Datum: the hinge axis of a folding toy car; x rearward, y up, z across from the middle plane.

- Locks two chassis frames at three slopes each, and carries the solar panel.
- Frames: each has a pair of lugs with 5 mm between them and a 3 mm steel pin at 34 mm radius. The pin must hold 23.5, 39.5 and 55.5 degrees from vertical, on either side.
- Support: two portal halves clamp its faces at z = ±2.25. Both have a 2.4 mm peg at x 0, y 28; a 3 mm screw passes at x -5.5, y 34.5.
- Panel: 60 x 55 mm, on a foam pad of 36 x 28 mm centred at x 4, y 43.
- Loads: 72 N at a pin; 50 N down on the panel, 28 mm from the middle plane.
- 100,000 a year.

The lugs leave 5 mm, so the arc is 4.5 mm thick, in moulded ABS. To keep the walls thin it is a 2.1 mm web, and reaches full thickness only in a 1.5 mm rim, in rings round the holes and at the clamped places. Lead-ins take 0.3 mm at both ends of a hole, so a pin bears on 3.9 mm, with 72 / (3 x 3.9) = 6.2 MPa. Six holes of 3.3 mm let the pins slide in by hand.

The table on top measures 38 x 30 x 2.2 mm, just larger than the pad. A hand on the panel's edge tips it with 50 N x 28 mm = 1.4 N m. Two gussets on each side lead this down into the arc and deepen the table's root to as much as 9 mm. Everything is symmetrical about the middle plane, so the mould parts there and the holes need no slides.

CAD program (CadQuery, mm):

```python
"""Angle arc, built in the brief's x, y and z.

Only the names differ: in those of the constants, and in table_gusset's y, X is across, Y rearward and Z up.
"""

import math
import cadquery as cq

DRAFT = 0.6
LEAD_IN = 0.3
SCREW_CLEAR = 3.3
BOSS_D = 5.6
RIB_T = 1.4
HOLE_R, HOLE_PITCH, HOLE_MID = 34, 16, 39.5  # three holes a side
ARC_IN, ARC_OUT, ARC_TIP, ARC_END = 29, 38.5, 37, 69
ARC_T, ARC_WEB, ARC_RIM = 4.5, 2.1, 1.5
ARC_RING_D = 7.4
KEEL_Y = (4, 13)
TABLE_Z, TABLE_T, TABLE_X, TABLE_Y = 43, 2.2, 19, (-11, 19)  # carries the panel
TABLE_RIBS = [(4.5, 34), (11, 36.5)]  # place and foot of the gussets under it
PEG_D = 2.4
PEG_Z = 28
ARC_SCREW = (-5.5, 34.5)
BEAM_Z = 24.5
BEAM_Y = 2.9
ARC_HOLE_D = 3.3


def polar(radius, degrees):
    return radius * math.cos(math.radians(degrees)), radius * math.sin(math.radians(degrees))


def both_sides(points):
    """A half outline at +x, closed by its mirror image."""
    return [*points, *[(-x, y) for x, y in reversed(points)]]


def outline(points):
    return cq.Workplane("XY").polyline(points).close()


def oblong(x0, x1, y0, y1):
    return outline([(x0, y0), (x1, y0), (x1, y1), (x0, y1)])


def bore(diameter, z0, z1):
    """The room of a round hole along z, with a lead-in at both ends."""
    r = diameter / 2
    return (
        cq.Workplane("XZ")
        .polyline([(0, z0), (r + LEAD_IN, z0), (r, z0 + LEAD_IN), (r, z1 - LEAD_IN), (r + LEAD_IN, z1), (0, z1)])
        .close()
        .revolve(360, (0, 0), (0, 1))
    )


ARC_HOLES = [polar(HOLE_R, 90 + s * (HOLE_MID + k * HOLE_PITCH)) for s in (-1, 1) for k in (-1, 0, 1)]


def arc_band(inner, outer, tip):
    knee = HOLE_MID + HOLE_PITCH
    return (
        cq.Workplane("XY")
        .moveTo(0, outer)
        .threePointArc(polar(outer, 90 + knee / 2), polar(outer, 90 + knee))
        .tangentArcPoint(polar(tip, 90 + ARC_END), relative=False)
        .lineTo(*polar(inner, 90 + ARC_END))
        .threePointArc(polar(inner, 90 + ARC_END / 2), (0, inner))
        .mirrorY()
    )


def table_gusset(y, foot):
    """Carries a load on the panel's edge from the table down into the arc."""
    profile = [
        (foot, 0),
        (TABLE_Z - 1, 0),
        (TABLE_Z - 1, TABLE_X - 1),
        (TABLE_Z - TABLE_T, TABLE_X - 1),
        (foot + 0.1, ARC_T / 2),
    ]
    gusset = cq.Workplane("YZ", origin=(y - RIB_T, 0, 0)).polyline(profile).close().extrude(2 * RIB_T)
    return gusset.intersect(
        oblong(y - RIB_T / 2, y + RIB_T / 2, foot - 1, TABLE_Z).extrude(TABLE_X, taper=DRAFT)
    )


web = arc_band(ARC_IN, ARC_OUT, ARC_TIP).extrude(ARC_WEB / 2, both=True)
rim = (
    arc_band(ARC_IN, ARC_OUT, ARC_TIP)
    .extrude(ARC_T / 2, both=True)
    .cut(arc_band(ARC_IN - 1, ARC_OUT - ARC_RIM, ARC_TIP - ARC_RIM).extrude(ARC_T / 2, both=True))
)
rings = cq.Workplane("XY").pushPoints(ARC_HOLES).circle(ARC_RING_D / 2).extrude(ARC_T / 2, both=True)
bosses = cq.Workplane("XY").pushPoints([ARC_SCREW, (0, PEG_Z)]).circle(BOSS_D / 2).extrude(ARC_T / 2, both=True)
beam = oblong(-BEAM_Y / 2, BEAM_Y / 2, PEG_Z, TABLE_Z - 1).extrude(ARC_T / 2, both=True)

# keel between the portal's halves, and the web under the table
keel = outline(
    both_sides([(KEEL_Y[0], BEAM_Z), (KEEL_Y[1], ARC_IN - 2.5), (KEEL_Y[1], ARC_IN + 2)])
).extrude(ARC_WEB / 2, both=True)
table_web = outline([
    (TABLE_Y[0] + 1, ARC_OUT - 3),
    (KEEL_Y[1], ARC_OUT - 3),
    (TABLE_Y[1] - 1, TABLE_Z - TABLE_T),
    (TABLE_Y[1] - 1, TABLE_Z - 1),
    (TABLE_Y[0] + 1, TABLE_Z - 1),
]).extrude(ARC_WEB / 2, both=True)

table = oblong(*TABLE_Y, TABLE_Z - TABLE_T, TABLE_Z).extrude(TABLE_X, taper=DRAFT)
for y, foot in TABLE_RIBS:
    table = table.union(table_gusset(y, foot))

part = web
for piece in (rim, rings, bosses, beam, keel, table_web, table, table.mirror("XY")):
    part = part.union(piece)

for diameter, places in ((ARC_HOLE_D, ARC_HOLES), (SCREW_CLEAR, [ARC_SCREW]), (PEG_D + 0.1, [(0, PEG_Z)])):
    for x, y in places:
        part = part.cut(bore(diameter, -ARC_T / 2, ARC_T / 2).translate((x, y, 0)))

result = part
```
